Needed: 1,500 pistons a year for a short-stroke air gripper at up to 0.6 MPa. Sizes in mm from the inner face of the rear cap, z forward, piston drawn back against that face.

- Stroke 10.5. The honed bore is 63 from z 4.2 to 19.3.
- The front wall has a 26 pad at z 20, which must stop the piston, on a hub 39 across. Round the hub is a trough, 62.6 across and 25 deep from the datum.
- The cap has a well 15 across and 4.9 deep.
- A steel rod of 15.94 ends at z 7. It guides the piston, and an M8 x 16 bolt with a head 13 across and 8 high clamps it with 13.5 kN.
- Bought: lip seal 63×53×4.25, split magnet ring 61×55×3, O-ring 8.5×1.5 at the bolt.
- Air enters behind the piston at z 1.5 and in front at z 24.5.

Clamping decides the material. Under the bolt head 68 mm² carry 13.5 kN, about 200 MPa, so I take 7075-T6 rather than a softer alloy. It is turned from bar and anodised.

Since the rod guides it, the rim is 62.6 mm and stands 0.2 clear of the bore.

The height has to nest at both ends. In front a dish 41 mm across goes over the hub, and its floor at z 9.5 meets the pad after 10.5 mm. The rim's front, 61 mm across and 13.5 high, then stops 1 mm short of the trough's floor. At the rear the bolt head is sunk 3.5 mm, so 4.5 stand out into a well of 4.9.

A 26 mm boss lands on the cap and holds the rim 1.8 mm off it, so that air gets behind it at once. The seal's groove is 4.5 wide; the magnet's lies in front of it, behind a 61 mm lip that the split ring is spread over.

CAD program (FreeCAD, mm):

```python
"""Piston."""

import FreeCAD as App
import Part
from FreeCAD import Vector

BORE = 63
STROKE = 10.5  # of the piston
ROD_BORE = 16
BREAK = 0.3  # broken edge
LEAD = 0.5  # lead-in chamfer
RING_Z = 2.5
WALL_Z = 30.5
TROUGH_ID = 39
RING_T = 2.5
CAP_T = 5.5
CAP_Z = RING_Z + RING_T
PISTON_D, PISTON_Z = BORE - 0.4, CAP_Z + CAP_T  # the rod guides it: only its seal touches the bore
BOSS_D, RIM_Z0, RIM_Z1, PISTON_H = 26, 1.8, 9, 13.5  # air reaches both faces at the ends of the stroke
SEAL_GROOVE_D, SEAL_GROOVE_Z, SEAL_GROOVE_W = 53, 3.2, 4.5
MAGNET_OD = 61
MAGNET_ID = 55
MAGNET_T = 3
MAGNET_GROOVE_W = MAGNET_T + 0.1
DISH_D, DISH_Z = TROUGH_ID + 2, WALL_Z - STROKE - PISTON_Z  # goes over the wall's hub, and lands on its pad
BOLT_BORE, BOLT_SEAT_Z, BOLT_HOLE = 14, 3.5, 8.5
SOCKET_Z = DISH_Z - 2.5  # the rod's end seats here
GLAND_D, GLAND_DEPTH = 11.8, 1.15  # for the bolt's O-ring
PISTON_OUTSIDE = [(BOSS_D / 2, 0), (BOSS_D / 2, RIM_Z0), (PISTON_D / 2 - BREAK, RIM_Z0), (PISTON_D / 2, RIM_Z0 + BREAK), (PISTON_D / 2, RIM_Z1 - BREAK),
                  (PISTON_D / 2 - BREAK, RIM_Z1), (MAGNET_OD / 2, RIM_Z1), (MAGNET_OD / 2, PISTON_H - LEAD), (MAGNET_OD / 2 - LEAD, PISTON_H)]
PISTON_FRONT = [(DISH_D / 2 + LEAD, PISTON_H), (DISH_D / 2, PISTON_H - LEAD), (DISH_D / 2, DISH_Z), (ROD_BORE / 2 + BREAK, DISH_Z),
                (ROD_BORE / 2, DISH_Z - BREAK), (ROD_BORE / 2, SOCKET_Z), (GLAND_D / 2, SOCKET_Z), (GLAND_D / 2, SOCKET_Z - GLAND_DEPTH),
                (BOLT_HOLE / 2, SOCKET_Z - GLAND_DEPTH)]
PISTON_REAR = [(BOLT_BORE / 2 + BREAK, 0), (BOLT_BORE / 2, BREAK), (BOLT_BORE / 2, BOLT_SEAT_Z), (BOLT_HOLE / 2 + BREAK, BOLT_SEAT_Z),
               (BOLT_HOLE / 2, BOLT_SEAT_Z + BREAK)]


def revolved(points):
    section = Part.Face(Part.makePolygon([Vector(r, 0, z) for r, z in points + points[:1]]))
    return section.revolve(Vector(0, 0, 0), Vector(0, 0, 1), 360)


def groove(d0, d1, z, width):
    return revolved([(d0 / 2, z), (d1 / 2, z), (d1 / 2, z + width), (d0 / 2, z + width)])


piston = revolved(PISTON_OUTSIDE + PISTON_FRONT + PISTON_REAR[::-1])
piston = piston.cut(groove(SEAL_GROOVE_D, BORE, SEAL_GROOVE_Z, SEAL_GROOVE_W))
piston = piston.cut(groove(MAGNET_ID, BORE, RIM_Z1, MAGNET_GROOVE_W))

result = piston.removeSplitter()
Part.show(result)
```
